A red and a blue LED on a small circuit board light a toy robot's belt badge through this part, which should look dark when they are off and survive punches and a 900 mm drop. The datum is the badge's centre on the board's rear face: the board is 1.2 mm thick, lies against a wall, and has two 2.2 mm holes at 10.3 mm to each side and 0.2 mm up. In front, a frame leaning back 14 degrees has an octagonal window, 26.6 x 24 mm seen from straight ahead, with flats of 16.2 mm at top and bottom and 12.8 mm at the sides. The frame's rear face is 9.7 mm and its front face 11.2 mm ahead at the centre. Behind the window there is 30.8 x 28.4 mm of room, but only 29.6 mm across between the frame's two screw posts, 2.2 mm below the centre. The frame is screwed on last and should trap both lens and board; 200,000 are needed a year.

Polycarbonate takes the blows and can be tinted dark while still passing the LEDs' light. One moulding does three jobs: window, keeper and spacer.

The pane fills the window with 0.1 mm of play a side and ends 0.9 mm below the frame's face, out of reach of flat knocks. Behind it a flange, 1.2 mm thick, reaches 1.2 mm past the window all round, so the lens cannot be pushed out forwards. It clears the frame's screw posts by 0.3 mm a side.

Two legs, 3.2 mm across at the foot, run back to the board and keep it at its wall when the frame is screwed on. That saves the board its own screws. Nothing squeezes it by design: the 8.5 mm from the frame's rear face to the feet and the board's 1.2 mm just make up the 9.7 mm. A board 0.1 mm under size is trapped with 0.1 mm of play, and one 0.1 mm over is pinched. Each leg ends in a 2 mm peg that locates the board. The pegs are 1.1 mm long, shorter than the board is thick, so the shoulders bear and not the tips. The legs widen by 1 degree a side toward the pane, to leave the mould.

Solid legs would be too thick for a show face: 3.5 mm of plastic would meet a pane 1.8 mm thick, inside the window, and leave two sink marks there. So each leg is a cross of ribs, 0.8 mm thick at the foot and 1.05 mm at the pane, just under 60% of the pane's thickness. Only where the ribs cross is there more: a circle of 1.5 mm fits in there, still less than the pane, and that is the spot to look at on the first mouldings. The peg is the same cross carried on, 2 mm across: a round one would overhang the gaps between the ribs and lock the lens in the mould. The ribs' ends are rounded, as square ones would measure 2.15 mm over their corners and all but fill the board's 2.2 mm holes.

CAD program (build123d, mm):

```python
"""Belt lens. X across, Y up, Z forward; the badge's centre on the board's rear face is at (0, 60.8, 13.5)."""

import math
from build123d import *

WALL = 1.5
RIB = 1.2
DRAFT = 1
SLIP = 0.1
BOARD_T = 1.2
BADGE_Z, BADGE_LEAN, BADGE_BACK, BADGE_FACE = 60.8, 14, 13.5, 24.7
BADGE_WINDOW = (13.3, 12, 8.1, 6.4)
BADGE_SINK = 0.9
LENS_FLANGE = 1.2
LAMP_PEG = (10.3, 61)
LAMP_PEG_D = 2
LEG_RIB = 0.8  # at the foot; the draft makes it 1.05 at the pane, under 60% of the pane's thickness


def tan(degrees):
    return math.tan(math.radians(degrees))


def flipped(points):
    return [(-x, y) for x, y in reversed(points)]


def both(half):
    """A whole outline from its right half."""
    return [*half, *(p for p in flipped(half) if p[0])]


def post(at, d, z0, z1, draft=DRAFT):
    """A round post or core pin, d across at z0."""
    plane, length = Plane((*at, z0), x_dir=(1, 0, 0), z_dir=(0, 0, z1 - z0)), abs(z1 - z0)
    return Solid.make_cone(d / 2, d / 2 - length * tan(draft), length, plane) if draft else Solid.make_cylinder(d / 2, length, plane)


def octagon(size, grow=0):
    x, y, flat_x, flat_y = size
    x, y, flat_x, flat_y = x + grow, y + grow, flat_x + 0.4 * grow, flat_y + 0.4 * grow
    return both([(flat_x, BADGE_Z - y), (x, BADGE_Z - flat_y), (x, BADGE_Z + flat_y), (flat_x, BADGE_Z + y)])


def leaning(points, z, lean=BADGE_LEAN):
    """An outline on a plane parallel to the badge's face."""
    return Wire.make_polygon([(x, y, z - (y - BADGE_Z) * tan(lean)) for x, y in points])


def cross(at, thick, z):
    """The outline of two crossed ribs, longer than a leg is wide."""
    t, end = thick / 2, thick / 2 + 2
    return Wire.make_polygon([(at[0] + x, at[1] + y, z) for x, y in both([(t, -end), (t, -t), (end, -t), (end, t), (t, t), (t, end)])])


LENS_SEAT = BADGE_FACE - WALL

pane = lambda grow, z0, z1: Solid.make_loft([leaning(octagon(BADGE_WINDOW, grow), z) for z in (z0, z1)], ruled=True)
with BuildPart() as lens:
    add([pane(LENS_FLANGE, LENS_SEAT - RIB, LENS_SEAT), pane(-SLIP, LENS_SEAT, BADGE_FACE - BADGE_SINK)])
    # two legs stand on the lamp board and locate it; leg and peg are one cross of ribs, trimmed round
    foot = BADGE_BACK + BOARD_T
    for side in (1, -1):
        at = (side * LAMP_PEG[0], LAMP_PEG[1])
        leg = post(at, 3.2, foot, LENS_SEAT - RIB / 2, -DRAFT).fuse(post(at, LAMP_PEG_D, foot, BADGE_BACK + SLIP, 0))
        ribs = Solid.make_loft([cross(at, LEG_RIB + 2 * (z - foot) * tan(DRAFT), z) for z in (BADGE_BACK, LENS_SEAT)], ruled=True)
        add(leg & ribs)

result = lens.part
```
